On top of a gantry's box beam, a drag chain rolls back and forth with the carriage. Design what it lies in. Lengths are from the chain's fixed pin, right positive.
- The chain is 91 wide outside and 66 high. In service its lying run reaches about 590 to the left, and its upper run passes overhead up to 900 to the right and may sag.
- The chain's foot takes two M5 screws at +55, 55 apart across the chain, which go on into the beam.
- Seven sockets, six for cables and one for an air hose, stand 36 apart along the beam's back, the middle one at +313. Their axes lie 14 above the beam's top, and their plugs, up to 21 thick, reach 40 in from the beam's back. Their lines must get in from behind.
- The beam's top has 168 of flat width and an 8 mm wall that may be tapped. The chain's middle lies 12.5 in front of the beam's.
- An M6 earth screw, with a toothed washer under its lug, goes through into the beam at +229, 48 in front of the chain's middle.
- Coolant mist, hands nearby; 120 a year.

The tray guides and catches; it carries only the chain and its cables. A folded channel of 2 mm DC01 is enough, laser-cut with all its holes, bent twice, dressed on its edges and powder coated.

It is 125 mm wide outside, so the 91 mm chain has 15 mm on each side and still stays on the beam's flat. The 32 mm walls reach about half the chain's height. At 1,770 mm it covers the lying run and the stretch where the upper run could sag.

Seven 5.5 mm holes, 280 mm apart, hold it to the beam. Two more lie under the chain's foot, so those screws clamp foot and tray together.

For the cables I cut a window 240 mm long at the rear fold, against 216 mm between the outer sockets. It takes 14 mm of the floor and the lower 22 mm of the wall. The top 10 mm stays whole and keeps the wall in one piece.

The part in CadQuery (millimetres):

```python
"""Tray. The origin is at the middle of its length and width, on its underside; x runs to the right, y to the back, z up. The chain's fixed pin lies at x = -241."""

import cadquery as cq

CLEAR = {3: 3.4, 4: 4.5, 5: 5.5, 6: 6.6, 8: 9, 10: 11}  # ISO 273
X_CHAIN_INSIDE = 75
END_HOLE = 55
BEAM_X = 1050
TRAY_L = 1770
TRAY_W = 125
TRAY_H = 32
TRAY_T = 2
TRAY_X = -108
TRAY_HOLES = [(-840 + k * 280, 0) for k in range(7)]
TRAY_EARTH = (-12, -48)
X_CHAIN_FIXED = 701
SOCKETS_X = -36
WINDOW_L, WINDOW_IN, WINDOW_H = 240, 14, 22  # the cables' way out of the tray
TRAY_END_HOLES = [
    (END_HOLE + X_CHAIN_FIXED - BEAM_X - TRAY_X, side * (X_CHAIN_INSIDE / 2 - 10))
    for side in (-1, 1)
]


def make_tray():
    inside = (
        cq.Workplane("XY", origin=(0, 0, TRAY_T))
        .box(TRAY_L, TRAY_W - 2 * TRAY_T, TRAY_H, centered=(True, True, False))
        .faces("<Z").edges("|X").fillet(TRAY_T)
    )
    window = (
        cq.Workplane("XY", origin=(SOCKETS_X - TRAY_X, TRAY_W / 2 - WINDOW_IN, 0))
        .box(WINDOW_L, WINDOW_IN, WINDOW_H, centered=(True, False, False))
    )
    return (
        cq.Workplane("XY")
        .box(TRAY_L, TRAY_W, TRAY_H, centered=(True, True, False))
        .faces("<Z").edges("|X").fillet(2 * TRAY_T)
        .cut(inside)
        .copyWorkplane(cq.Workplane("XY", origin=(0, 0, TRAY_T)))
        .pushPoints(TRAY_HOLES + TRAY_END_HOLES).hole(CLEAR[5])
        .pushPoints([TRAY_EARTH]).hole(CLEAR[6])
        .cut(window)
    )


result = make_tray()
```
